A sliding carriage carries a lifting mast on an arm; design the arm, 12 a year. From the lift cylinder's axis, in mm: the cylinder (40 mm spigot, M8 threads on a 46.5 mm square) stands on top at (0, 0). So does a 20 mm mast plate along y = 42, with M8 threads at x = 51, 84, 162, 195 and 6 mm pins at 68 and 178. The carriage lies below, from x = 475, with M8 threads at (488, -70), (488, 0), (568, -73), (568, -40) and pins at (485, -35), (588, -70). A driving block, 39.7 mm wide, pushes along x with 1,000 N at (560, -128). A valve block (M5, 136 x 46 mm) sits at (120, -35), a small regulator at (-93, 28), with M4 screws at (-104, 17) and (-82, 39). The load is 20 kg at (120, 285) and 11 kg near x = 100. The underside passes 34 mm above a food belt, over cakes 29 mm high.

The arm must be flat on both faces, light to move and accurate at its pins. I mill it from 25 mm 6061 plate; a weldment would need machining afterwards anyway.

Between mast and carriage it is 100 mm wide. The moment at the carriage's edge is (20 x 0.355 + 11 x 0.375) x 9.81 = 110 N m, so the stress is 110,000 / 10,417 = 11 MPa. Stiffness matters more: the arm sags about half a millimetre. The 20 kg also hang 300 mm beside the arm's middle and twist it with 20 x 0.3 x 9.81 = 59 N m. That adds about 3 MPa of shear and lowers the load a further 0.4 mm, to about 0.9 mm in all.

The driving block sits in an open fork with a 40 mm slot. The 0.3 mm of play and the open end let the drive push without forcing the arm off its guides. Each prong is 22 mm wide and sees about 11 MPa.

Screws for cylinder and mast enter from below in counterbores, so nothing hangs over the food. Carriage screws are sunk from above. A 4.5 mm recess takes the spigot, and a side lobe carries the regulator.

The model, in build123d:

```python
"""Boom."""

from collections import namedtuple
from build123d import *

Z = Vector(0, 0, 1)
SIDES = (-1, 1)
G18, G14, G12 = 9.73, 13.16, 20.96  # ISO 228 pipe threads G1/8, G1/4, G1/2
PITCH = {3: 0.5, 4: 0.7, 5: 0.8, 6: 1, 8: 1.25, 10: 1.5, 12: 1.75, 14: 1.5, 16: 1.5, G18: 0.907, G14: 1.337, G12: 1.814}
CLEARANCE = {3: 3.4, 4: 4.5, 5: 5.5, 6: 6.6, 8: 9, 10: 11, 14: 15}
COUNTERBORE = {5: (10, 5.5), 6: (11, 6.5), 8: (15, 8.5)}
PIN_D = 6
LEAD_IN = 0.5
Bore = namedtuple("Bore", "kind d depth at way")
Slab = namedtuple("Slab", "t corners holes slots", defaults=((), ()))  # corners: x, y, radius; slots: start, end, width


def bores(kind, d, depth, way, points):
    return [Bore(kind, d, depth, Vector(p), way) for p in points]


def from_top(kind, d, t, points, depth=None):
    """Holes into the upper face of a slab of thickness t."""
    return bores(kind, d, depth or t, -Z, [(x, y, t) for x, y in points])


def sunk(size, through, way, points):
    """Counterbored holes for ISO 4762 screws."""
    return bores("drill", CLEARANCE[size], through, way, points) + bores("flat", *COUNTERBORE[size], way, points)


def oblong(x0, x1, y0, y1, r):
    return [(x0, y0, r), (x1, y0, r), (x1, y1, r), (x0, y1, r)]


def square(x, y, w, h):
    return [(x + i * w / 2, y + j * h / 2) for i in SIDES for j in SIDES]


BRIDGE_X = 855
SLIDE_Y = -460
TRANSFER = 750
BEAM_Y = -553
CARRIAGE_X = BRIDGE_X + TRANSFER / 2
RAM_X, RAM_Y = 670, -425  # axis of the lift cylinder, as it stands in the machine; the boom's origin
RAM_SCREWS = square(0, 0, 46.5, 46.5)  # ISO 15552, bore 50
BOOM_T = 25
CARRIAGE_SCREWS, CARRIAGE_PINS = ((-72, -35), (-72, 35), (8, -38), (8, -5)), ((-75, 0), (28, -35))
DOG_W = 40
DOG_HALF = 12
RAM_SPIGOT = 40
MAST_BACK = -373
MAST_T = 20
MAST_Y = MAST_BACK - MAST_T / 2
MAST_FOOT_X, MAST_PIN_X = (721, 754, 832, 865), (738, 848)
REGULATOR_SCREWS = (-11, 11)
DOWN_REGULATOR_AT = (577, -397)
VALVES_AT = (790, -460)
VALVES_L = 150
VALVES_W = 60
VALVE_SCREWS = square(0, 0, VALVES_L - 14, VALVES_W - 14)
FORK_X, FORK_Y = CARRIAGE_X - RAM_X, BEAM_Y - RAM_Y
BOOM_SCREWS, BOOM_PINS = ([(FORK_X + x, SLIDE_Y - RAM_Y + y) for x, y in points] for points in (CARRIAGE_SCREWS, CARRIAGE_PINS))
MAST_PINS = [(x - RAM_X, MAST_Y - RAM_Y) for x in MAST_PIN_X]
FORK_TIP, FORK_HALF = FORK_Y - DOG_HALF, 42
BOOM = Slab(BOOM_T, [(-40, -65, 8), (440, -65, 20), (470, -95, 8), (FORK_X - FORK_HALF, -95, 7), (FORK_X - FORK_HALF, FORK_TIP, 4),
                     (FORK_X - DOG_W / 2, FORK_TIP, 2), (FORK_X - DOG_W / 2, -105, 7), (FORK_X + DOG_W / 2, -105, 7),
                     (FORK_X + DOG_W / 2, FORK_TIP, 2), (FORK_X + FORK_HALF, FORK_TIP, 4), (FORK_X + FORK_HALF, -48, 20),
                     (490, 35, 20), (250, 35, 20), (220, 60, 8), (-115, 60, 8), (-115, 6, 8), (-40, 6, 10)],
            sunk(8, BOOM_T, -Z, [(x, y, BOOM_T) for x, y in BOOM_SCREWS]) + from_top("flat", RAM_SPIGOT, BOOM_T, [(0, 0)], 4.5)
            + sunk(8, BOOM_T, Z, [(x, y, 0) for x, y in RAM_SCREWS] + [(x - RAM_X, MAST_Y - RAM_Y, 0) for x in MAST_FOOT_X])
            + from_top("fit", PIN_D, BOOM_T, MAST_PINS)
            + bores("fit", PIN_D, BOOM_T, Z, [(x, y, 0) for x, y in BOOM_PINS])
            + from_top("blind tap", 4, BOOM_T, [(DOWN_REGULATOR_AT[0] - RAM_X + x, DOWN_REGULATOR_AT[1] - RAM_Y + x) for x in REGULATOR_SCREWS], 12)
            + from_top("blind tap", 5, BOOM_T, [(VALVES_AT[0] - RAM_X + x, VALVES_AT[1] - RAM_Y + y) for x, y in VALVE_SCREWS], 12))


def outline(corners, plane=Plane.XY):
    """A polygon whose corners are (x, y) or (x, y, radius)."""
    with BuildSketch(plane, mode=Mode.PRIVATE) as sketch:
        Polygon(*[c[:2] for c in corners], align=None)
        for x, y, r in (c for c in corners if len(c) == 3):
            fillet(sketch.vertices().sort_by_distance((x, y, 0))[0], r)
    return sketch.sketch


def block(x0, x1, y0, y1, z0, z1, r=0, mode=Mode.ADD):
    corners = [c if r else c[:2] for c in oblong(x0, x1, y0, y1, r)]
    extrude(outline(corners, Plane.XY.offset(z0)), z1 - z0, dir=Z, mode=mode)


def core(hole):
    """Diameter and depth of the drill that goes before a tap."""
    return round(hole.d - PITCH[hole.d] + 0.01, 1), hole.depth + (3 * PITCH[hole.d] if hole.kind == "blind tap" else 0)


def drill(holes):
    upright = dict(align=(Align.CENTER, Align.CENTER, Align.MIN), mode=Mode.SUBTRACT)
    for size in dict.fromkeys(hole[:3] for hole in holes):
        alike = [hole for hole in holes if hole[:3] == size]
        kind, d, depth = size
        with Locations(*[Plane(hole.at, z_dir=hole.way) for hole in alike]):
            Cylinder(d / 2, depth, **upright)
            if "fit" in kind:
                Cone(d / 2 + LEAD_IN, d / 2, LEAD_IN, **upright)
            if kind == "blind tap":
                d, depth = core(alike[0])
                Cylinder(d / 2, depth, **upright)
            if "blind" in kind:
                with Locations((0, 0, depth)):
                    Cone(d / 2, 0, 0.3 * d, **upright)


slab = BOOM
pockets = ()

with BuildPart() as part:
    extrude(outline(slab.corners), slab.t, dir=Z)
    for start, end, width in slab.slots:
        with BuildSketch():
            SlotCenterPoint((Vector(start) + end) / 2, end, width)
        extrude(amount=slab.t, mode=Mode.SUBTRACT)
    for p in pockets:
        block(p.x0, p.x1, p.y0, p.y1, p.z, p.z + p.depth, p.r, Mode.SUBTRACT)
    drill(slab.holes)

result = part.part
```
